Design the fixed body of a captive, sprung thumbscrew. It sits in a steel tab 1.2 mm thick, in a 6.2 mm hole. Datum: the tab's top.

- **Below:** it rests on a controller's round M3 standoff, 4.5 mm across, whose top is at -1.6 mm.
- **Screw:** M3, 15 mm long under a flange 8.9 mm across. Tight, the flange lands on your part with 830 N, and at least 3.5 mm of thread must stand out below. Released, it rises 5 mm and the tip must be hidden.
- **Spring:** 5.1 mm across, round the screw. It needs 7.8 mm under the flange when tight.
- **Knob:** moves with the screw. Its bore is 9.3 mm, with a lip 0.5 mm thick at its lower end that narrows to 8 mm. The lip must catch on your part at the top of the travel. It is rolled in only once the knob is over your part.

A hand may push the knob sideways with 40 N, 17 mm up. Dry indoor air. We need 50,000 a year.

The screw's length sets the height. With the top at 9 mm and the foot at -1.6 mm, 4.4 mm of thread stands out when tight, and the tip hides 0.6 mm inside when released.

I turn it from low-carbon steel and plate it. The shank passes through the tab and is staked to a collar 7 mm across and 0.4 mm thick, which needs ductile metal. The program draws it staked: I turn the shank straight, 6.1 mm across and 1.85 mm long, so that it enters the 6.2 mm hole, and staking swells it to fill the hole and form the collar. The collar takes 830 N on the standoff's ring, 3.6 to 4.5 mm across: 145 MPa. A base flange, 9.6 mm across, stands on the tab against side loads. These give 40 x 17 = 680 N mm, about 33 MPa in the shank.

The 5.6 mm bore takes the spring, which stands on a ledge at 1.2 mm. Below it, a 3.6 mm hole passes the screw.

The barrel is 7.6 mm across, under a rim of 8.9 mm. The rim clears the knob's bore by 0.2 mm all round and overlaps its lip by 0.45 mm.

CAD program (FreeCAD, mm):

```python
"""Ferrule. The shank's end is staked to a flat collar under the tab."""

import FreeCAD as App
import Part
from FreeCAD import Vector

SHEET = 1.2
FERRULE_D = 7.6
BASE_D, BASE_H, BASE_EDGE = 9.6, 1.2, 0.3  # the flange that stands on the tab
FERRULE_H = 9
FERRULE_BORE, FERRULE_HOLE, LEDGE_Z = 5.6, 3.6, 1.2
RIM_D, RIM_H, FERRULE_EDGE = 8.9, 0.8, 0.2
SHANK_D, COLLAR_D, COLLAR_H = 6.2, 7, 0.4
COLLAR_Z = -SHEET - COLLAR_H


def turned(points):
    """Revolves an outline of (radius, z) about z."""
    outline = Part.makePolygon([Vector(r, 0, z) for r, z in [*points, points[0]]])
    return Part.Face(outline).revolve(Vector(0, 0, 0), Vector(0, 0, 1), 360)


def ferrule_body():
    """The outline from the base that seats on the tab, over barrel and rim, to the spring's ledge."""
    base, body, rim, bore = BASE_D / 2, FERRULE_D / 2, RIM_D / 2, FERRULE_BORE / 2
    return [(base, 0), (base, BASE_H - BASE_EDGE), (base - BASE_EDGE, BASE_H), (body, BASE_H), (body, FERRULE_H - RIM_H), (rim, FERRULE_H - RIM_H),
            (rim, FERRULE_H - FERRULE_EDGE), (rim - FERRULE_EDGE, FERRULE_H), (bore, FERRULE_H), (bore, LEDGE_Z), (FERRULE_HOLE / 2, LEDGE_Z)]


shank, collar = SHANK_D / 2, COLLAR_D / 2

result = turned([(FERRULE_HOLE / 2, COLLAR_Z), (collar, COLLAR_Z), (collar, -SHEET), (shank, -SHEET), (shank, 0), *ferrule_body()])
Part.show(result)
```
